The front of a flange-mounted motor is closed round its shaft by a cap that carries the shaft seal. Coolant splashes on it, and the motor must reach IP65. Datum: the floor of the shield's recess, on the shaft axis.

- Recess: 130 mm across, 15 mm deep, with a 90 mm opening in its floor.
- Four M6 threads in the floor, on a 115 mm circle at 45°; socket screws may not stand proud of the cap.
- An O-ring of 98 mm mean diameter lies in a groove in the floor and needs a flat face on it.
- Shaft: 52 mm where the seal runs, up to 6,000 rpm.
- Seal: 52 x 72 x 8 mm, lying 1 to 9 mm ahead of the floor, pressed in from behind.
- The cap must come off over the shaft, though it fits its recess closely.
- 2,000 a year.

The cap is a round piece with a seal seat and a pilot that must share one axis, so I turn it from C45 hollow bar and then drill it. The outside is 129.9 mm, 0.1 mm under the recess, and centres the seal.

It is 12 mm thick. From behind, a 72 mm pocket goes 9 mm deep, so the 8 mm seal lies 1 mm below the rear face. A thin lip with a 55 mm bore stays in front of the seal and clears the shaft by 1.5 mm all round.

Four counterbores, 7 mm deep, sink the 6 mm screw heads by 1 mm and leave 5 mm under them. There is no gap for a lever at the edge, so three M6 threads on a 120 mm circle take jacking screws that push against the recess floor. The rear face is plain between the pocket and the screw holes, which gives the O-ring its flat.

CAD program (build123d, mm):

```python
"""Bearing cap. Its front face is at z = 0 and Z points rearward along the shaft axis; the recess floor, the brief's datum, is at z = 12."""

import math
from build123d import *

LEAD_IN = 0.5  # chamfer at the cap's rim, and width of the seal seat's lead-in
CLEARANCE = {3: 3.4, 4: 4.5, 5: 5.5, 6: 6.6, 8: 9.0, 12: 13.5}
CAP_D = 130
CAP_T = 12
CAP_BORE = 55
CAP_STEP_D = 90
CAP_STEP = 0.3
CAP_SCREW_PCD, CAP_SINK_D, CAP_SINK = 115, 11.5, 7
JACK_PCD, JACK_SINK_D = 120, 8
SEAL_OD = 72
SEAL_POCKET = 9
SLIP = 0.1  # play of the cap in its recess, off the cap's outside diameter


def polar(r, angle):
    return r * math.cos(math.radians(angle)), r * math.sin(math.radians(angle))


def circle_of(pcd, count, first=0):
    return [polar(pcd / 2, first + 360 * k / count) for k in range(count)]


def outline(points, plane=Plane.XY):
    """A closed outline through (u, v) points; a third number rounds that corner."""
    with BuildSketch() as sketch:
        Polygon(*[p[:2] for p in points], align=None)
        for u, v, radius in (p for p in points if len(p) == 3):
            fillet(sketch.vertices().sort_by_distance((u, v, 0))[0], radius)
    return plane * sketch.sketch


def half_section(points):
    """The (r, z) section of a round piece."""
    return outline(points, Plane.XZ)


r = (CAP_D - SLIP) / 2
with BuildPart() as cap:
    revolve(half_section([
        (CAP_BORE / 2, CAP_STEP), (CAP_STEP_D / 2 - 3 * CAP_STEP, CAP_STEP), (CAP_STEP_D / 2, 0), (r - LEAD_IN, 0), (r, LEAD_IN), (r, CAP_T - LEAD_IN), (r - LEAD_IN, CAP_T),
        (SEAL_OD / 2 + LEAD_IN, CAP_T), (SEAL_OD / 2, CAP_T - 1), (SEAL_OD / 2, CAP_T - SEAL_POCKET), (CAP_BORE / 2, CAP_T - SEAL_POCKET)]))
    with Locations(Rotation(0, 180, 0)):
        with Locations(*circle_of(CAP_SCREW_PCD, 4, 45)):
            CounterBoreHole(CLEARANCE[6] / 2, CAP_SINK_D / 2, CAP_SINK)
        with Locations(*circle_of(JACK_PCD, 3, 90)):  # M6, to jack the cap off
            CounterSinkHole(6 / 2, JACK_SINK_D / 2, counter_sink_angle=90)

result = cap.part
```
